A toy robot 80 mm tall wears a blue breastplate over its grey chest, and we need 200,000 a year. Taking the floor under the neck as datum (x sideways, y backward, z up, in mm), the chest is a smooth dome 32 wide that stands 14 forward of the torso's seam at y = 0, from z = 15.6 to 44.8, with two 1.6 holes at x = ±9.5, z = 37; a neck collar 12.4 across rises on the z axis, and shoulder bosses 8.3 across have their axes in the seam. A belly badge must stay in view, reaching 6.6 each side at z = 25.1 and 1.4 at z = 33.2, the head turns above z = 45.7, and the plate must survive a child's handling and the toy standards' pull tests.

The plate only has to follow the chest, stay on and leave its neighbours free. I mould it in blue ABS, so that it needs no paint, as a shell 1.05 mm thick that lies 0.05 mm off the chest for cement. Two 1.55 mm pegs enter the chest's holes and set its position while the cement dries.

The rear edge stops at y = -4.7. The shoulder bosses reach 4.15 forward, so 0.55 mm stays free. The neckline is cut to 12.8 mm, which leaves 0.2 mm round the collar.

A notch for the badge opens from the lower edge at z = 22.5 and runs up to z = 42.6. It nearly parts the plate. A strip of shell under the neckline, 4 mm deep outside and 2 mm inside, joins the two breasts, so it remains one moulding with one position to set. The front edges are rounded by 0.5 mm for small fingers.

The part in CadQuery (millimetres):

```python
"""Chest armour."""

import math
import cadquery as cq

DRAFT = 0.6
SHELL_DRAFT = 1.5
CEMENT = 0.05  # gap of a cemented face
TRIM, EDGE_R = 1.05, 0.5  # thickness of the plate, and the round of its front edges

# The chest is a dome on the plane y = 0.
# its outline for x >= 0, from bottom to top, as (x, z)
TORSO_HALF = ((0, 15.6), (6, 16.2), (11, 19), (14.4, 24), (16, 30), (15.7, 35.5), (14.3, 40.5), (12.2, 43.6), (7.5, 44.7), (0, 44.8))
DEPTH = -14  # how far it rises along y
FULL = 2.4  # 2 is an ellipsoid, 5 a cushion
APEX = 30  # height of its crown

# corners as (x, z, radius)
ARMOUR_HALF = ((2.1, 42.6, 0.4), (2.9, 35.5, 12), (5.6, 29.5, 14), (9.5, 24.3, 8), (12, 22.5, 1.6), (19, 22.5), (19, 48))
ARMOUR_EDGE, ARMOUR_NECK = -4.7, 12.8
ARMOUR_PEGS = ((-9.5, 37), (9.5, 37))
PEG_D = 1.6
CEILING = 43.35


def both(half):
    """A half outline and its mirror image."""
    return [*half, *((-p[0], *p[1:]) for p in reversed(half) if p[0])]


def runs(points):
    """Each corner with the directions in which the outline reaches and leaves it."""
    for a, b, c in zip([points[-1], *points], points, [*points[1:], points[0]]):
        come = cq.Vector(b[0] - a[0], b[1] - a[1]).normalized()
        go = cq.Vector(c[0] - b[0], c[1] - b[1]).normalized()
        yield cq.Vector(b[0], b[1]), (b[2] if len(b) > 2 else 0), come, go


def inset(points, by):
    """A counter-clockwise outline moved inwards, with its corner radii."""
    out = []
    for p, r, come, go in runs(points):
        q = p + cq.Vector(-come.y - go.y, come.x + go.x) * (by / (1 + come.dot(go)))
        out.append((q.x, q.y, r and max(r - by * math.copysign(1, come.cross(go).z), 0.1)))
    return out


def outline(points, y):
    """A wire of straight runs and rounded corners at this y."""
    sketch = cq.Workplane("XZ", origin=(0, y, 0))
    for i, (p, r, come, go) in enumerate(runs(points)):
        half = come.getAngle(go) / 2
        cut = r * math.tan(half)
        start = p - come * cut
        sketch = sketch.lineTo(start.x, start.y) if i else sketch.moveTo(start.x, start.y)
        if r:
            middle = p + (go - come).normalized() * (r / math.cos(half) - r)
            end = p + go * cut
            sketch = sketch.threePointArc((middle.x, middle.y), (end.x, end.y))
    return sketch.close().val()


def swell(grow, rise):
    """How large the dome's section is at this share of its depth."""
    reach = min(max(p[0] for p in TORSO_HALF), TORSO_HALF[-1][1] - APEX, APEX - TORSO_HALF[0][1])
    lean = math.sin(math.radians(SHELL_DRAFT)) * (abs(DEPTH) + grow) / reach
    return max(1 - rise ** FULL, 0) ** (1 / FULL) * (1 - lean * rise)


def section(grow, y):
    size = swell(grow, abs(y) / (abs(DEPTH) + grow))
    points = [cq.Vector(x * size, y, APEX + (z - APEX) * size) for x, z, _ in inset(both(TORSO_HALF), -grow)]
    way = (points[1] - points[-1]).normalized()
    return cq.Wire.assembleEdges([cq.Edge.makeSpline([*points, points[0]], tangents=[way, way], scale=False)])


def dome(grow=0):
    """The skin as a solid, grown or shrunk by a wall: a loft through sections at even steps."""
    depth, width = abs(DEPTH) + grow, max(p[0] for p in TORSO_HALF)
    rises = [1 - (1 - k / 4000) ** FULL for k in range(4000)]
    line = [(r * depth, swell(grow, r) * width) for r in rises if swell(grow, r) > 0.05]
    run = [0]
    for a, b in zip(line, line[1:]):
        run.append(run[-1] + math.dist(a, b))
    count = 12
    heights = [
        max(p[0] for p, length in zip(line, run) if length <= run[-1] * k / count + 1e-9)
        for k in range(count + 1)
    ]
    return cq.Workplane(obj=cq.Solid.makeLoft([section(grow, -h) for h in heights]))


def surface(torso, x, z):
    """The y of the skin at x, z."""
    line = cq.Edge.makeLine(cq.Vector(x, 0, z), cq.Vector(x, 2 * DEPTH, z))
    return min(v.Y for v in line.intersect(torso.val()).Vertices())


def peg(x, y, z, d=PEG_D - CEMENT):
    """A pin along y with a tapered tip, rooted in the plate at y."""
    tip = d / 2 - 0.3 * math.sin(math.radians(45))
    return (
        cq.Workplane("XY", origin=(x, y, z))
        .polyline([(0, -0.6), (d / 2, -0.6), (d / 2, 1.6), (tip, 1.9), (0, 1.9)])
        .close()
        .revolve(360, (0, 0), (0, 1))
    )


# The outline of the plate, narrowing by the draft towards the front
front = DEPTH - 3
corners = both(ARMOUR_HALF)
far = inset(corners, abs(front - ARMOUR_EDGE) * math.tan(math.radians(DRAFT)))
plate = cq.Solid.makeLoft([outline(corners, ARMOUR_EDGE), outline(far, front)], True)

armour = dome(TRIM + CEMENT).intersect(cq.Workplane(obj=plate))

# Round the front edges of the large face that looks forward
show_face = max(armour.faces().vals(), key=lambda f: -f.Center().y * f.Area())
edges = [
    e for e in show_face.Edges()
    if e.positionAt(0.5).y < ARMOUR_EDGE - 0.3 and e.positionAt(0.5).z < CEILING - 0.35
]
armour = armour.newObject(edges).fillet(EDGE_R)

neck = cq.Workplane("XY", origin=(0, 0, CEILING - 1)).circle(ARMOUR_NECK / 2).extrude(6)
armour = armour.cut(dome(CEMENT)).cut(neck)

torso = dome()
for x, z in ARMOUR_PEGS:
    armour = armour.union(peg(x, surface(torso, x, z), z))

result = armour
```
